Background: a carrier on a lead screw rises and falls, and this part passes its motion to one rocking finger of a gripper. Three of them are also all that keeps the carrier from turning.

Sizes from the lower hinge axis:
- Lower hinge: a hardened pin, 3 m6 x 14, fixed centrally in a carrier arm 6 wide and 7 high. The arm reaches 3.5 mm beyond the pin. The link swings about 6 degrees on it.
- Upper hinge: parallel, 14 mm away, on a stainless tube 4.5 across and 19 long, clamped between two plates whose inner faces are 19 apart. The plates turn about 32 degrees against the link.
- The finger's root lies 5 mm from the tube's axis.
- Load: 118 N along the link, and 8 N sideways at the pin.
- The pin must not be able to work out and touch the plates.
- Dry, dusty rooms, 100,000 cycles, greased once.
- 3,000 a year.

To stop the carrier turning, the link has to be wide at both hinges, so I make it one forked block and not two loose strips. The body is 14.6 wide and 7 thick with round ends; its 3.5 mm radius clears the finger's root by 1.5 mm.

The fork is 6.2 wide on the 6 mm arm and reaches 8 mm above the pin's axis, leaving cheeks of 4.2 mm. The 14 mm pin ends 0.3 mm under each cheek's face. At the upper eye, 2 mm bosses widen the bearing to 18.6, so it has 0.4 mm of side play between the plates.

118 N on the pin's 7.8 mm of bearing length is about 5 MPa, so wear matters more than strength. The holes in the 6061-T6 are reamed to 3.07 and 4.57, anodised for a hard skin, and greased. The fork is milled first, while the bar is still solid to hold; outline, bosses and both holes follow from the side.

The model, in FreeCAD:

```python
"""Link."""

import math

import FreeCAD as App
import Part
from FreeCAD import Vector

PIN_RUN = 3.07  # reamed, then anodised and greased: about 0.05 of play on a dowel pin
LEAD_IN = 0.3  # chamfer at the mouth of a hole
EDGE = 0.3  # edge break
HINGE_W = 14.6  # with the two bosses it leaves 0.4 of side play between the plates
LINK_L = 14
LINK_T = 7
FORK_W = 6.2  # 0.2 of play on the arm
FORK_DEPTH, FORK_CORNER_R, FORK_LEAD_IN = 8, 2.5, 0.5
LINK_BOSS_H = 2  # on each side of the link's upper eye
LINK_BORE = 4.57  # reamed, then anodised and greased: about 0.06 of play on the link tube


def mouths(part, diameter):
    """The round edges of that diameter."""
    return [
        e for e in part.Edges
        if isinstance(e.Curve, Part.Circle) and e.isClosed() and abs(2 * e.Curve.Radius - diameter) < 1e-4
    ]


def link_outline(y):
    r = LINK_T / 2
    return Part.Wire([
        Part.LineSegment(Vector(r, y, 0), Vector(r, y, LINK_L)).toShape(),
        Part.Arc(Vector(r, y, LINK_L), Vector(0, y, LINK_L + r), Vector(-r, y, LINK_L)).toShape(),
        Part.LineSegment(Vector(-r, y, LINK_L), Vector(-r, y, 0)).toShape(),
        Part.Arc(Vector(-r, y, 0), Vector(0, y, -r), Vector(r, y, 0)).toShape(),
    ])


def fork_outline(x):
    """The slot for the arm, its lead-in carried on past the end of the link."""
    w = FORK_W / 2
    c = w - FORK_CORNER_R
    shoulder = FORK_DEPTH - FORK_CORNER_R
    d = FORK_CORNER_R * math.sqrt(0.5)
    z_lead = -LINK_T / 2 + FORK_LEAD_IN
    run = FORK_LEAD_IN + 1
    p = [
        Vector(x, -w - run, z_lead - run),
        Vector(x, -w, z_lead),
        Vector(x, -w, shoulder),
        Vector(x, -c, FORK_DEPTH),
        Vector(x, c, FORK_DEPTH),
        Vector(x, w, shoulder),
        Vector(x, w, z_lead),
        Vector(x, w + run, z_lead - run),
    ]
    return Part.Wire([
        Part.LineSegment(p[0], p[1]).toShape(),
        Part.LineSegment(p[1], p[2]).toShape(),
        Part.Arc(p[2], Vector(x, -c - d, shoulder + d), p[3]).toShape(),
        Part.LineSegment(p[3], p[4]).toShape(),
        Part.Arc(p[4], Vector(x, c + d, shoulder + d), p[5]).toShape(),
        Part.LineSegment(p[5], p[6]).toShape(),
        Part.LineSegment(p[6], p[7]).toShape(),
        Part.LineSegment(p[7], p[0]).toShape(),
    ])


link = Part.Face(link_outline(-HINGE_W / 2)).extrude(Vector(0, HINGE_W, 0))
for side in (-1, 1):
    boss = Part.makeCylinder(
        LINK_T / 2, LINK_BOSS_H, Vector(0, side * HINGE_W / 2, LINK_L), Vector(0, side, 0)
    )
    link = link.fuse(boss)
y_end = HINGE_W / 2 + LINK_BOSS_H
rims = [e for e in mouths(link, LINK_T) if abs(abs(e.CenterOfMass.y) - y_end) < 1e-4]
link = link.makeChamfer(EDGE, rims)

for diameter, z in ((PIN_RUN, 0), (LINK_BORE, LINK_L)):
    hole = Part.makeCylinder(diameter / 2, 2 * y_end + 2, Vector(0, -y_end - 1, z), Vector(0, 1, 0))
    link = link.cut(hole)
link = link.makeChamfer(LEAD_IN, mouths(link, PIN_RUN) + mouths(link, LINK_BORE))

fork = Part.Face(fork_outline(-LINK_T)).extrude(Vector(2 * LINK_T, 0, 0))
link = link.cut(fork)

result = link
Part.show(result)
```
